The last compound gear before a small servo's output turns freely on a fixed 0.8 mm steel pin. It stands at z = 0 on the end of another gear's pinion, with the cover's roof at z = 5.1. On one axis 4.3 mm away are both its partners: a 10-tooth pinion (module 0.25, 25°, shift +0.2) with teeth from z = −0.05 to 1.65 that drives it at 2.4 : 1, and the 24-tooth acetal output wheel (module 0.25, 25°, shift +0.05) from z = 1.65 to 5.35, which it drives at 2.4 : 1 against 83 mN·m at stall. Other wheels turn just below, up to z = −0.05. Yearly need: 200,000, greased.

The output mesh carries 83 / 3.03 = 27 N at stall, the highest tooth load in the train, so I give its pinion all the height there is. It reaches up to z = 5.0, 0.1 mm under the roof, and shares 3.35 mm of face with the output wheel. The root stress is then 27 / (3.35 × 0.25 × 0.49) = 66 MPa. Acetal would be at its yield; moist PA6-GF30 has about 110 MPa.

The 24-tooth wheel is 1.3 mm thick and ends 0.2 mm below the output wheel, which overlaps it.

Underneath, a hub 1.8 mm across and 0.15 mm high carries the gear. It lifts the wheel's face 0.2 mm clear of the wheels below and keeps the rubbing radius small.

The piece is injection moulded with a 0.83 mm bore. A 0.3 mm lead-in in the hub helps it onto the long pin.

The model, in build123d:

```python
"""Fourth gear; z = 0 is the wheel's flat face, 0.15 mm above the brief's z = 0, which is the hub's foot."""

from collections import namedtuple
from math import acos, cos, degrees, pi, radians, sin, tan
from build123d import *

UPPER_SEAM = 12.9
WALL = 1.05
WELL_DEPTH = 0.9
LOBE_TOP = 20.1
RUN_PLAY = 0.03
END_PLAY = 0.1
LEAD_IN, FINE_LEAD_IN = 0.3, 0.15  # the fine one where the wall is too thin for more
Stage = namedtuple("Stage", "module pressure_angle pinion_teeth wheel_teeth pinion_shift wheel_shift")
TO_FOURTH = Stage(0.25, 25, 10, 24, 0.2, 0)
TO_OUTPUT = Stage(0.25, 25, 10, 24, 0.15, 0.05)  # the shifts spread both pairs from 4.25 to the 4.3 mm between the axes
BACKLASH, ROOT_CLEARANCE = 0.025, 0.04
ROOT_ROUND = 0.4  # in modules
SECOND_FACE = 0.7
THIRD_FACE = 0.8
FOURTH_FACE = 1.3
WHEEL_GAP = 0.2
THRUST_H = 0.2
THRUST_HUB_D, THRUST_HUB_H = 1.8, 0.15  # the fourth gear stands with this on the second
DECK_Z = UPPER_SEAM - WELL_DEPTH
SECOND_Z = DECK_Z + THRUST_H
THIRD_Z = SECOND_Z + SECOND_FACE + WHEEL_GAP
FOURTH_Z = THIRD_Z + THIRD_FACE + WHEEL_GAP
MAIN_PIN_D = 0.8
GATE_WELL_D, GATE_WELL_DEPTH = 0.9, 0.2  # the torn gate's stub stays under the wheel's face
GATE_R = 2.0
GATE_ANGLE = 72  # in the glass-filled gears the melt then knits along the middle of a pinion tooth, not across its root
ON_BASE = (Align.CENTER, Align.CENTER, Align.MIN)
FROM_TOP = (Align.CENTER, Align.CENTER, Align.MAX)


def polar(radius, angle):
    return radius * cos(radians(angle)), radius * sin(radians(angle))


def involute(stage, teeth, shift, turn):
    """The outline of a spur gear with rounded roots; a tooth points in the direction of turn."""
    module, pressure = stage.module, radians(stage.pressure_angle)
    pitch_r = module * teeth / 2
    base_r = pitch_r * cos(pressure)
    root_r, tip_r = pitch_r + module * (shift - 1) - ROOT_CLEARANCE, pitch_r + module * (shift + 1)
    foot_r = max(base_r, root_r + module * ROOT_ROUND)
    half_at_base = (pi / 2 + 2 * shift * tan(pressure) - BACKLASH / 2 / module) / teeth + tan(pressure) - pressure
    flank = [(r, degrees(half_at_base - tan(acos(base_r / r)) + acos(base_r / r))) for r in (foot_r, (foot_r + tip_r) / 2, tip_r)]
    foot, step = flank[0][1], 360 / teeth
    with BuildSketch() as outline:
        with BuildLine():
            for middle in (turn + k * step for k in range(teeth)):
                for side in (-1, 1):
                    ThreePointArc(*(polar(r, middle + side * half) for r, half in flank))
                ThreePointArc(*(polar(tip_r, middle + side * flank[-1][1]) for side in (-1, 0, 1)))
                ThreePointArc(polar(foot_r, middle + foot), polar(root_r, middle + step / 2), polar(foot_r, middle + step - foot))
        make_face()
    return outline.sketch


def pinion_outline(stage):
    """A tooth points along +x."""
    return involute(stage, stage.pinion_teeth, stage.pinion_shift, 0)


def wheel_outline(stage, gap=180):
    """A gap points in the direction of the driving pinion."""
    return involute(stage, stage.wheel_teeth, stage.wheel_shift, gap + 180 / stage.wheel_teeth)


def gate_well(gate_r):
    """The dimple round a wheel's pin gate."""
    with BuildPart() as well:
        with Locations(polar(gate_r, GATE_ANGLE)):
            Cone(GATE_WELL_D / 2, GATE_WELL_D / 2 - GATE_WELL_DEPTH / 2, GATE_WELL_DEPTH, align=ON_BASE)
    return well.part


def compound_gear(wheel, face, pinion, height, shaft_d, gate_r=GATE_R, hanging=False, hub=0):
    """A wheel with a pinion on it, free on its shaft; z = 0 is the wheel's flat face. A hanging gear meets its shaft pinion first."""
    bore_r = (shaft_d + RUN_PLAY) / 2
    mouth, lead_in = (Plane.XY.offset(height), FINE_LEAD_IN) if hanging else (Plane.XY.offset(-hub).reverse(), LEAD_IN)
    with BuildPart() as gear:
        extrude(wheel, amount=face, dir=(0, 0, 1))
        extrude(pinion, amount=height, dir=(0, 0, 1))
        if hub:
            Cylinder(THRUST_HUB_D / 2, hub, align=FROM_TOP)
        with Locations(mouth):
            CounterSinkHole(bore_r, bore_r + lead_in, height + hub, 90)
        add(gate_well(gate_r), mode=Mode.SUBTRACT)
    return gear.part


height = LOBE_TOP - WALL - END_PLAY - FOURTH_Z

result = compound_gear(wheel_outline(TO_FOURTH, gap=0), FOURTH_FACE, pinion_outline(TO_OUTPUT), height, MAIN_PIN_D, hub=THRUST_HUB_H)
```
